Two joints of a small robot arm are driven by 80 W servo motors through toothed belts, and each motor needs a mount that lets it slide 1 mm either way along the belt for tensioning. With the motor's axis as datum and y along the belt, the motor has a 40 mm square face, a 30 mm pilot 2 mm high and two M4 threads on a 46 mm circle at 135° and 315°; the casting offers M5 threads at (29, −11) and (−29, 11) mm. Peak belt pull is 79 N, and with two in every arm 3,000 are needed a year.

All features lie in one plane, so I laser-cut the plate from 2.5 mm DC01 and zinc plate it. That is thicker than the 2 mm pilot, so the pilot does not stand out on the far side. Its hole is 30.3 mm.

The plate follows the motor's 40 mm square, with a 13.5 mm wide strip running out to both M5 screws. The slots there are 5.5 mm wide and 2 mm longer than that, both along y, and keep 3 mm of metal round them.

At the motor screws the square alone would leave only 1.5 mm beside a 4.5 mm hole. A round pad of 5.2 mm radius at each brings that to about 3 mm.

CAD program (CadQuery, mm):

```python
"""Large motor plate."""

import math
import cadquery as cq

CLEAR = {3: 3.4, 4: 4.5, 5: 5.5, 6: 6.6}
MOTOR_FRAME = 40
MOTOR_PILOT = 30
MOTOR_CIRCLE = 46
MOTOR_SCREW = 4
MOTOR_SLIDE = 1
MOTOR_PLATE = 2.5
LARGE_PLATE_SLOT = (29, -11)

slot = LARGE_PLATE_SLOT
screw = 5
thickness = MOTOR_PLATE

frame = (
    cq.Workplane("XY")
    .rect(MOTOR_FRAME, MOTOR_FRAME)
    .extrude(thickness)
    .edges("|Z")
    .fillet(3)
)

arm_width = 2 * screw + 3.5
blank = (
    cq.Workplane("XY")
    .slot2D(
        2 * math.hypot(*slot) + arm_width,
        arm_width,
        math.degrees(math.atan2(slot[1], slot[0])),
    )
    .extrude(thickness)
    .union(frame)
    .polarArray(MOTOR_CIRCLE / 2, 135, 360, 2)
    .circle(1.3 * MOTOR_SCREW)
    .extrude(thickness)
)

# A motor's plate; its two slots lie along the belt.
result = (
    blank.faces(">Z")
    .workplane(origin=(0, 0, 0))
    .hole(MOTOR_PILOT + 0.3)
    .polarArray(MOTOR_CIRCLE / 2, 135, 360, 2)
    .hole(CLEAR[MOTOR_SCREW])
    .pushPoints([slot, (-slot[0], -slot[1])])
    .slot2D(2 * MOTOR_SLIDE + CLEAR[screw], CLEAR[screw], 90)
    .cutThruAll()
)
```
